- Leads 16.8 mm balls in single file from a feeder up into the hollow axle of a launcher head.
- Datum: the tilt axis (x) and the launcher's bore plane; x = 58 is the outer face of the yoke cheek.
- Top: axle bore 18 mm on the axis at x = 58, balls moving toward -x. Three M3 screws on a 40 mm circle, at -10, 110 and 230 degrees from +y toward +z.
- Bottom: feeder outlet at x = 38, y = 55, z = -149, facing +x. One M3 thread at y = 38, same x and z.
- The feeder pushes the column with up to 58 N.
- Stray balls hit it from the front and the side.
- Balls must roll with little drag.
- Annual need: two.

The balls leave the feeder outward and enter the axle inward, so the way has to double back outside the cheek. That takes two bends with a straight between them. I give the bends a 35 mm radius on the centre line and the bore 18 mm, 1.2 mm more than a ball. A bent tube would need its flange and shields joined on; printing makes them in one piece, so it is PA12 with a 2 mm wall.

The upper end has a 3 mm flange. The tube drops away midway between two of its screws, which leaves both within reach.

Fixed only there, the tube would be a lever about 159 mm long. At 58 N it would bend 58 x 159³ / (3 x 1,700 x 6,350) = 7 mm and open a gap at the outlet. An ear with one screw holds the lower end. The mouth flares to 20 mm, so a small step does not catch a ball.

Two thin shield walls cover the upper bend. The outer one has an 8 mm hole and a notch in its edge for the screwdriver.

The part in build123d (millimetres):

```python
"""Upper chute."""

import math
from build123d import *

UPPER_TILT_Z = 266
CLEAR = {2.5: 2.9, 3: 3.4, 4: 4.5, 5: 5.5, 6: 6.6, 8: 9}
THICK = 4
EDGE_R = 3
UPPER_PLATE_Z = 93
UPPER_PLATE_TOP = UPPER_PLATE_Z + THICK
BALL_WAY = 18
WAY_OUT = 22
WAY_BEND = 35
BOWL_FLOOR = 3
POCKET_CIRCLE = 31
WAY_Z, MOUTH_X = BOWL_FLOOR + BALL_WAY / 2, 42
UPPER_BOWL = (-4, 86)
UPPER_SKIRT = 8
CHUTE_LEAN, CHUTE_FLANGE_T = 11, 3
MOUTH_EAR_W = 14
MOUTH_EAR_REACH = 17
FEED_CHEEK_X = 54
RIGHT_OUT = FEED_CHEEK_X + THICK
UPPER_FOOT = UPPER_PLATE_TOP - UPPER_TILT_Z
TRUNNION_FLANGE_D = 48
TRUNNION_PCD = 40
SHIELD_T = 2
UPPER_SHIELD_Z = (-46, 22)
SHIELD_Y = -27
SHIELD_GAP = 14
UP = (0, 0, 1)
LEFT = (-1, 0, 0)
RIGHT = (1, 0, 0)
FRONT = (0, -1, 0)
BACK = (0, 1, 0)
BOTH = (-1, 1)


def polar(r, angle):
    return r * math.cos(math.radians(angle)), r * math.sin(math.radians(angle))


def bolt_circle(pcd, count, start=0.0, at=(0, 0)):
    return [(at[0] + x, at[1] + y) for x, y in (polar(pcd / 2, start + 360 * k / count) for k in range(count))]


def rectangle(x0, y0, x1, y1):
    return [(x0, y0), (x1, y0), (x1, y1), (x0, y1)]


def anticlockwise(points):
    return points if sum(a[0] * b[1] - b[0] * a[1] for a, b in zip(points, points[1:] + points[:1])) > 0 else points[::-1]


def outline(points, r=EDGE_R, mode=Mode.ADD):
    """A polygon with every corner rounded."""
    face = Face(Wire.make_polygon(anticlockwise(points)))
    add(face.fillet_2d(r, face.vertices()), mode=mode)


def holes(points, d):
    with Locations(*points):
        Circle(d / 2, mode=Mode.SUBTRACT)


def slots(points, length, width, angle=0):
    with Locations(*points):
        SlotOverall(length, width, rotation=angle, mode=Mode.SUBTRACT)


def facing(at, way, x=None):
    """A place whose z points along way."""
    return Location(Plane(at, x or (BACK if abs(way[0]) > 0.9999 else RIGHT if abs(way[0]) < 1e-6 else Vector(UP).cross(Vector(way))), way))


def bores(points, way, d, depth):
    """Flat-ended holes that enter at the points from the side way."""
    with Locations(*[facing(p, way) for p in points]):
        Cylinder(d / 2, depth, align=(Align.CENTER, Align.CENTER, Align.MAX), mode=Mode.SUBTRACT)


def ball_way(start, heading, *moves):
    """The centre line of a chute: straight lengths, and bends given as (angle, side) or (angle, side, radius)."""
    at, heading, edges = Vector(start), Vector(heading).normalized(), []
    for move in moves:
        if isinstance(move, tuple):
            angle, side = math.radians(move[0]), Vector(move[1])
            side = (side - heading * side.dot(heading)).normalized()
            end = at + (heading * math.sin(angle) + side * (1 - math.cos(angle))) * (*move, WAY_BEND)[2]
            edges.append(Edge.make_tangent_arc(at, heading, end))
            heading = heading * math.cos(angle) + side * math.sin(angle)
        else:
            end = at + heading * move
            edges.append(Edge.make_line(at, end))
        at = end
    return Wire(edges)


def pipe(path, d, mode=Mode.ADD):
    sweep(Face(Wire.make_circle(d / 2, Plane(path @ 0, z_dir=path % 0))), path, mode=mode)


def bell_mouth(at, way):
    """A lead-in where a ball enters a tube that ends at a point and opens toward way."""
    with Locations(facing(at, tuple(round(v, 6) for v in way))):
        Cone(BALL_WAY / 2 - 0.5, BALL_WAY / 2 + 1, 3, align=(Align.CENTER, Align.CENTER, Align.MAX), mode=Mode.SUBTRACT)


UPPER_FEED = Vector(0, UPPER_BOWL[1] - POCKET_CIRCLE, UPPER_FOOT + UPPER_SKIRT + WAY_Z)  # the feeder's outlet in y and z, seen from the tilt axis


def trunnion_turn(feed):
    return math.degrees(math.atan2(feed.Z, feed.Y)) + 60


def trunnion_screws(feed):
    return bolt_circle(TRUNNION_PCD, 3, trunnion_turn(feed))


def mouth_ear(x, y, z):
    """The ear in front of a ball tube that ends at this point."""
    with BuildSketch(Plane.YZ.offset(x)) as ear:
        with Locations((y - MOUTH_EAR_REACH / 2, z)):
            SlotCenterToCenter(MOUTH_EAR_REACH, MOUTH_EAR_W)
    return ear.sketch


def chute(feed, way, shield, bend):
    """Ball tube from the trunnion, with its flange and a shield against hits."""
    screws, shield_x = trunnion_screws(feed), RIGHT_OUT + bend + SHIELD_GAP
    with BuildPart() as part:
        with BuildSketch(Plane.YZ.offset(RIGHT_OUT)):
            Circle(TRUNNION_FLANGE_D / 2)
            outline(rectangle(SHIELD_Y, shield[0], -8, shield[1]), 2)
        extrude(amount=CHUTE_FLANGE_T)
        with BuildSketch(Plane.XZ.offset(-SHIELD_Y)):
            outline(rectangle(RIGHT_OUT, shield[0], shield_x, shield[1]), 5)
            slots([(shield_x - 10, sum(shield) / 2 + s * 18) for s in BOTH], 14, 4, 90)
        extrude(amount=-SHIELD_T)
        with BuildSketch(Plane.YZ.offset(shield_x)):
            outline(rectangle(SHIELD_Y, shield[0] + 5, 14, shield[1] - 5), 1)
            holes(screws, 8)
        extrude(amount=-SHIELD_T)
        pipe(way, WAY_OUT)
        pipe(way, BALL_WAY, Mode.SUBTRACT)
        bell_mouth(way @ 1, way % 1)
        bores([(RIGHT_OUT, y, z) for y, z in screws], LEFT, CLEAR[3], CHUTE_FLANGE_T)
    return part.part


slant = (UPPER_FEED.length - 2 * WAY_BEND) / math.cos(math.radians(CHUTE_LEAN))
tail = RIGHT_OUT - slant * math.sin(math.radians(CHUTE_LEAN)) - (UPPER_BOWL[0] + MOUTH_X)
way = ball_way((RIGHT_OUT, 0, 0), RIGHT, (90 + CHUTE_LEAN, UPPER_FEED), slant, (90 - CHUTE_LEAN, LEFT), tail)
with BuildPart() as part:
    extrude(mouth_ear(*way @ 1), CHUTE_FLANGE_T)
    bores([way @ 1], LEFT, WAY_OUT - 1, CHUTE_FLANGE_T)
    bores([way @ 1 + Vector(FRONT) * MOUTH_EAR_REACH], LEFT, CLEAR[3], CHUTE_FLANGE_T)
    add(chute(UPPER_FEED, way, UPPER_SHIELD_Z, WAY_BEND))

result = part.part
```
